Behind a mercury column and a spirit thermometer, both 7 mm thick, lies the sheet they are read against. Datum: middle of the case's foot; x right, y up.

- Lies on a flat panel between walls at x ±63, y 12 and 998. A bulb hangs 1.5 mm in front of the panel.
- Thermometer at x -33: 0 °C at y 406, 7.8 mm to the degree, -42 to 60 °C.
- Column at x -2: 760 mmHg at y 840, 0.979 mm to the mmHg, 0 to 800 in tens.
- Altitude, 0 to 2,000 m in fifties, placed at the mean pressure 760 (1 - h/44,330)^5.256. It is read at the right edge, x 34, of a sliding plate.
- Fixings pass through: 2 mm screws at x -33 and -2, y 251 and 585; 2.5 mm at (7.25, 63.5); 3 mm at (-59, 100), (15, 782), (15, 815) and (27.5, 790).
- 300 a year; indoors. No money for printing plates.

Three scales have to keep their places relative to one another and to the fixings. One laser job does that: it cuts the outline and holes and engraves every tick and figure in the same setting, with no plates to pay for.

The sheet is cream card, 125 × 985 mm, which leaves 0.5 mm at each wall. At 1 mm thick it clears the bulb by 0.5. Ticks are 0.5 wide and 0.3 deep, so 0.7 mm of card remains.

The pressure and temperature scales are ladders 15 mm wide, which reach 4 mm on each side of a 7 mm stem. Ticks run 2.5 mm further at every fifth degree, at each hundred mmHg and at 760. The altitude ladder starts at x 33, just under the plate's edge, so no gap shows there.

Holes are 2.2 mm for the 2 mm screws, 2.7 for the 2.5 and 3.5 for the rest. Ticks alone leave the reader to count them, and even 0 °C looks like any other fifth degree. So the same laser job engraves figures 3 mm high: every ten degrees, ending at x -44; every hundred mmHg and 760, ending at x -13; and every 500 m, starting at x 43. They are built of straight strokes as wide and deep as the ticks. The longest, 2000, ends at x 53.1, clear of the door frame, which hides the sheet from x 55.

CAD program (FreeCAD, mm):

```python
"""Scale sheet."""

from math import cos, hypot, radians, sin
import FreeCAD as App
import Part
from FreeCAD import Vector

HEIGHT = 1010
WIDTH = 150
WALL = 12
BACK_T = 6
STEADY, STEADY_HOLE = (-59, 100), 3.5  # behind the stile, for a 3 mm wall screw that keeps the case plumb when the door is open
SHEET_T = 1
FACE = BACK_T + SHEET_T
TUBE_D, TUBE_OUT = 7, FACE + 8
TUBE_X = -2
BEND_Z = 59
BORE, CISTERN_BORE = 2.7, 18.4
CISTERN_X, CISTERN_OUT = 16.5, 20
BEND_R = hypot(CISTERN_X - TUBE_X, CISTERN_OUT - TUBE_OUT) / 2
LEVEL, STANDARD = 80, 760  # the reservoir's surface, and the unbroken column above it at 1,013 hPa, which places the scale
THERMO_X = -33
SEAT_X, SEAT_OUT = (TUBE_X + CISTERN_X) / 2, (TUBE_OUT + CISTERN_OUT) / 2
SEAT_R = 4.5
PAD_T = 1
SEAT_REAR = 45
SEAT_Z = BEND_Z - BEND_R - TUBE_D / 2 + SEAT_R
REST_T = 1.5
REST_R = 2
REST_FOOT = 15
REST_RAMP = (SEAT_OUT - FACE - REST_T - REST_R - (SEAT_R + PAD_T - REST_R) * cos(radians(SEAT_REAR))) / sin(radians(SEAT_REAR))
REST_TOP = SEAT_Z + REST_FOOT + REST_RAMP * cos(radians(SEAT_REAR)) - (SEAT_R + PAD_T - REST_R) * sin(radians(SEAT_REAR))
REST_HOLE = 2.7
REST_EDGE = 4
REST_SCREW = (SEAT_X, REST_TOP - REST_EDGE)
TICK_W, TICK_DEPTH = 0.5, 0.3
SHEET_W, SHEET_H = WIDTH - 2 * WALL - 1, HEIGHT - 2 * WALL - 1
PER_MMHG = CISTERN_BORE ** 2 / (CISTERN_BORE ** 2 + BORE ** 2)  # the reservoir falls as the column rises
LADDER_W, LONG_TICK = 15, 20
PRESSURES = range(0, 801, 10)  # mmHg
DEGREE, FREEZING, TEMPERATURES = 7.8, 406, range(-42, 61)  # deg C
ALTITUDES, ALTITUDE_X, ALTITUDE_W, ALTITUDE_LONG = range(0, 2001, 50), 33, 5, 9  # metres
FIGURE_W, FIGURE_H, FIGURE_PITCH, FIGURE_GAP = 1.5, 2.5, 2.7, 1  # width and height between the strokes' middles: 2 x 3 mm over all
FIGURES = {  # heights of the level strokes, then the upright ones as (across, from, to), in parts of the width and height
    "-": ([0.5], []),
    "0": ([0, 1], [(0, 0, 1), (1, 0, 1)]),
    "1": ([], [(0.5, 0, 1)]),
    "2": ([0, 0.5, 1], [(0, 0, 0.5), (1, 0.5, 1)]),
    "3": ([0, 0.5, 1], [(1, 0, 1)]),
    "4": ([0.5], [(0, 0.5, 1), (1, 0, 1)]),
    "5": ([0, 0.5, 1], [(0, 0.5, 1), (1, 0, 0.5)]),
    "6": ([0, 0.5, 1], [(0, 0, 1), (1, 0, 0.5)]),
    "7": ([1], [(1, 0, 1)]),
    "8": ([0, 0.5, 1], [(0, 0, 1), (1, 0, 1)]),
}  # no scale needs a 9
PLATE_X = 19
SLOT_X = 8.5
GROOVE_X = -4
KNOB_X, KNOB_Z = PLATE_X + SLOT_X, 790
GUIDES = [(PLATE_X + GROOVE_X, KNOB_Z + rise) for rise in (-8, 25)]
CLIP_HOLE = 2.2
CLIPS = [(x, z) for x in (THERMO_X, TUBE_X) for z in (251, 585)]
SHEET_HOLES = ([(at, CLIP_HOLE) for at in CLIPS] + [(REST_SCREW, REST_HOLE), (STEADY, STEADY_HOLE)]
               + [(at, 3.5) for at in GUIDES + [(KNOB_X, KNOB_Z)]])


def mark(mmhg):
    """Height of the column's top at a pressure."""
    return LEVEL + STANDARD + (mmhg - STANDARD) * PER_MMHG


def sheet_ticks():
    """Each scale's engraved lines, as (x, height, x, height): its ticks, then the two uprights of its ladder."""
    def ladder(left, width, rungs):
        low, high = min(z for z, _, _ in rungs), max(z for z, _, _ in rungs)
        return [(left - a, z, left + width + b, z) for z, a, b in rungs] + [(x, low, x, high) for x in (left, left + width)]
    over = (LONG_TICK - LADDER_W) / 2
    thermo = [(FREEZING + t * DEGREE, over * (t % 5 == 0), 0) for t in TEMPERATURES]
    pressure = [(mark(p), *[over * (p % 100 == 0 or p == STANDARD)] * 2) for p in PRESSURES]
    altitude = [(mark(STANDARD * (1 - h / 44330) ** 5.256), 0, (ALTITUDE_LONG - ALTITUDE_W) * (h % 500 == 0)) for h in ALTITUDES]
    return {"thermometer": ladder(THERMO_X - LADDER_W / 2, LADDER_W, thermo),
            "pressure": ladder(TUBE_X - LADDER_W / 2, LADDER_W, pressure),
            "altitude": ladder(ALTITUDE_X, ALTITUDE_W, altitude)}


def sheet_figures():
    """The figures' level lines, then their upright ones; each number is centred on the height of its tick."""
    before = [(str(t), FREEZING + t * DEGREE, THERMO_X) for t in TEMPERATURES if t % 10 == 0]
    before += [(str(p), mark(p), TUBE_X) for p in PRESSURES if p % 100 == 0 or p == STANDARD]
    numbers = [(number, z, x - LONG_TICK / 2 - FIGURE_GAP - TICK_W / 2 - FIGURE_W - (len(number) - 1) * FIGURE_PITCH)
               for number, z, x in before]
    numbers += [(str(h), mark(STANDARD * (1 - h / 44330) ** 5.256), ALTITUDE_X + ALTITUDE_LONG + FIGURE_GAP + TICK_W / 2)
                for h in ALTITUDES if h % 500 == 0]
    level, upright = [], []
    for number, z, left in numbers:
        for place, figure in enumerate(number):
            x, foot = left + place * FIGURE_PITCH, z - FIGURE_H / 2
            heights, stems = FIGURES[figure]
            level += [(x, foot + y * FIGURE_H, x + FIGURE_W, foot + y * FIGURE_H) for y in heights]
            upright += [(x + across * FIGURE_W, foot + low * FIGURE_H, x + across * FIGURE_W, foot + high * FIGURE_H)
                        for across, low, high in stems]
    return level, upright


def engraving(lines, top):
    return Part.makeCompound([
        Part.makeBox(x1 - x0 + TICK_W, y1 - y0 + TICK_W, TICK_DEPTH,
                     Vector(x0 - TICK_W / 2, y0 - TICK_W / 2, top - TICK_DEPTH))
        for x0, y0, x1, y1 in lines])


sheet = Part.makeBox(SHEET_W, SHEET_H, SHEET_T, Vector(-SHEET_W / 2, (HEIGHT - SHEET_H) / 2, 0))
for (x, y), d in SHEET_HOLES:
    sheet = sheet.cut(Part.makeCylinder(d / 2, SHEET_T, Vector(x, y, 0)))

for lines in sheet_ticks().values():
    ticks, uprights = lines[:-2], lines[-2:]
    sheet = sheet.cut(engraving(ticks, SHEET_T)).cut(engraving(uprights, SHEET_T))
for lines in sheet_figures():
    sheet = sheet.cut(engraving(lines, SHEET_T))

result = sheet.removeSplitter()
Part.show(result)
```
